Core of an ROV's side thruster, joining motor, magnetic drive, guard and hull. Zero is the motor can's end face; plus is toward the propeller; 0° faces the hull.

- Can: 41 outside, seal bore 39.4, M39 × 0.75 from −6.5 to −14, then bore 38.2.
- Motor: face at −22, pilot 10, three M2.5 on 19.
- Magnet rotor: 27 across, −18.5 to +12.5; set screw at −15.3, 180°.
- Barrier cup: plug 27.9 from +14 to +28, two O-rings; four M3 on 34.
- Guard: bore 43.5 from +17; M3 at +22.5, at 120°, 180°, 240°.
- Bracket: saddle 47, one M4 at +12, 80° from the hull side; port and starboard alike.
- Wire tube: 11.8 across, at +8.5, 0°, entering 5.5; three 1.5 mm wires from the motor.
- 10 N thrust, 3 bar, 40 a year.

The magnet rotor runs only 0.5 mm from the wall, so cup bore and motor pilot must be concentric. I turn both in one chucking, in 6061-T6, and hard anodise the part.

Outside, 47 mm fills the saddle and a step to 43.4 takes the guard flush. Inside, a 28 mm bore holds rotor and cup, and ends in a 3 mm wall that carries the motor. A 3.4 hole through the pilot lets a key reach the rotor's set screw. The can covers it later, so it needs no seal.

The wires are the awkward part, because they must get past the rotor. Three 2.5 mm holes run lengthwise at a radius of 16.25. That leaves 1 mm to the bore and 1 mm under the can's O-ring groove. They end in a 10 mm pocket, where the wires turn into the tube's 12 mm seat. The seat's wide chamfer lets the O-ring in.

There are M4 holes on both sides, so one body fits port and starboard.

The model, in build123d:

```python
"""Thruster body."""

from math import cos, radians, sin
from build123d import *

PITCH = {2: 0.4, 2.5: 0.45, 3: 0.5, 4: 0.7, 5: 0.8, 6: 1}
CLEAR = {2: 2.4, 2.5: 2.9, 3: 3.4, 4: 4.5, 5: 5.5}
SPIGOT = 14
SPIGOT_SEAL = 1.5
SPIGOT_LAND = 5
SPIGOT_THREAD = (7, 12.5)
LEAD_IN = 0.5
GROOVE = 2.15
THRUSTER_ANGLE = -10
CAN_THREAD = 39
BODY_D, BODY_L, BODY_BORE, HEAVE_HOLLOW, MOTOR_FACE, MOTOR_WALL = 47, 28, 28, 33, -22, 3  # outside diameter, length from zero, bore, a hollow not used here, the motor's face and the wall that carries it
MOTOR_PCD = 19
ROTOR_SET = -15.3
TAIL_PCD = 34
TAIL_BEARINGS = (16, 44)
GUARD_BORE = 43.5
GUARD_FROM = 17
GUARD_SCREW = 22.5
GUARD_SCREWS = (120, 180, 240)
GUARD_TAP = 5.1
FEED_AT = 8.5
FEED_D = 12
FEED_DEEP = 5.5
FEED_LEAD = 1.5
WIRE_R, WIRE_HOLE, WIRE_ANGLES, WIRE_ROOM = 16.25, 2.5, (-12, 0, 12), 10  # a hole for each of a motor's cores, and the room where they turn
BODY_BOLT = 12
BODY_TAP = 6.7
SIDES = (-1, 1)  # starboard, port
DOWN = (Align.CENTER, Align.CENTER, Align.MAX)
FLIP = Rot(180, 0, 0)


def polar(r, angle):
    return r * cos(radians(angle)), r * sin(radians(angle))


def on_round(angle, r, z):
    """A place on a round piece about z, with its own z pointing outward."""
    return Rot(0, 0, angle) * Pos(r, 0, z) * Rot(0, 90, 0)


def circle_of(d, count, z=0, start=0):
    return [Pos(*polar(d / 2, start + 360 * k / count), z) for k in range(count)]


def section(points, about="z"):
    """Half section of a turned piece from (diameter, length) corners; a third number chamfers that corner."""
    corners = []
    for before, (d, z, *cut), after in zip(points[-1:] + points, points, points[1:] + points[:1]):
        here = Vector(d / 2, z)
        corners += [here + (Vector(p[0] / 2, p[1]) - here).normalized() * cut[0] for p in (before, after)] if cut else [here]
    with BuildSketch(Plane.XZ if about == "z" else Plane.XY) as sketch:
        Polygon(*corners, align=None)
    return sketch.sketch


def spigot(thread, shoulder, way, long=SPIGOT):
    """Corners of a cap's spigot from its shoulder: seal land with an O-ring groove, relief, thread, pilot."""
    land, pilot, (start, end) = thread + 0.3, thread - 0.9, SPIGOT_THREAD
    corners = [(land, 0), *groove(land, cap_seal(thread), SPIGOT_SEAL, GROOVE), (land, SPIGOT_LAND), (thread - 1.4, SPIGOT_LAND), (thread - 1.4, start),
               (thread, start), (thread, end - 0.45), (pilot, end), (pilot, long, 0.5)]
    return [(d, shoulder + way * s, *cut) for d, s, *cut in corners]


def cap_seal(thread):
    """Bore of a screwed cap's O-ring."""
    return thread - 2


def groove(outside, bottom, start, width):
    return [(outside, start), (bottom, start), (bottom, start + width), (outside, start + width)]


def drilled(d, deep):
    Cylinder(d / 2, deep, align=DOWN, mode=Mode.SUBTRACT)


def tapped(d, deep, pitch=None):
    """A blind tapped hole, with room for the tap's lead under it."""
    pitch = pitch or PITCH[d]
    drilled(d, deep)
    drilled(round(d - pitch + 0.01, 1), deep + 1.5 * pitch + 0.2)


def led_in(d, by=LEAD_IN):
    """The chamfer at the mouth of a bore that an O-ring enters."""
    Cone(d / 2, d / 2 + by, by, align=DOWN, mode=Mode.SUBTRACT)


WIRE_ROOM_DEEP, WIRE_HOLE_DEEP = BODY_D / 2 - WIRE_R + WIRE_HOLE / 2 + 0.1, FEED_AT - 1.5 - MOTOR_FACE


def wire_holes():
    return [Pos(*polar(WIRE_R, angle), MOTOR_FACE) * FLIP for angle in WIRE_ANGLES]


outside = [(GUARD_BORE - 0.1, BODY_L, 0.5), (GUARD_BORE - 0.1, GUARD_FROM), (BODY_D, GUARD_FROM, 0.3), (BODY_D, 0, 0.8)]
side_mounted = True

floor = MOTOR_FACE + MOTOR_WALL
with BuildPart() as body:
    revolve(section([*outside, *spigot(CAN_THREAD, 0, -1, -MOTOR_FACE), (10.03, MOTOR_FACE), (10.03, floor), (BODY_BORE, floor), (BODY_BORE, BODY_L, 0.8)]), Axis.Z)
    with Locations(*circle_of(MOTOR_PCD, 3, floor)):
        drilled(CLEAR[2.5], MOTOR_WALL)
    with Locations(*circle_of(TAIL_PCD, 4, BODY_L, 45)):
        tapped(3, 7)
    with Locations(on_round(180, CAN_THREAD / 2, ROTOR_SET)):
        drilled(3.4, 8)  # the key reaches the rotor's set screw here
    if side_mounted:
        with Locations(on_round(0, BODY_D / 2, FEED_AT)):
            drilled(FEED_D, FEED_DEEP)
            led_in(FEED_D, FEED_LEAD)
            drilled(WIRE_ROOM, WIRE_ROOM_DEEP)
        with Locations(*wire_holes()):
            drilled(WIRE_HOLE, WIRE_HOLE_DEEP)
        with Locations(*(on_round(s * (90 + THRUSTER_ANGLE), BODY_D / 2, BODY_BOLT) for s in SIDES)):
            tapped(4, BODY_TAP)  # the upper one is used, on either side
        with Locations(*(on_round(a, GUARD_BORE / 2, GUARD_SCREW) for a in GUARD_SCREWS)):
            tapped(3, GUARD_TAP)
    else:
        with Locations((0, 0, TAIL_BEARINGS[0] - 2)):
            drilled(HEAVE_HOLLOW, TAIL_BEARINGS[0] - 3 - floor)

result = body.part
```
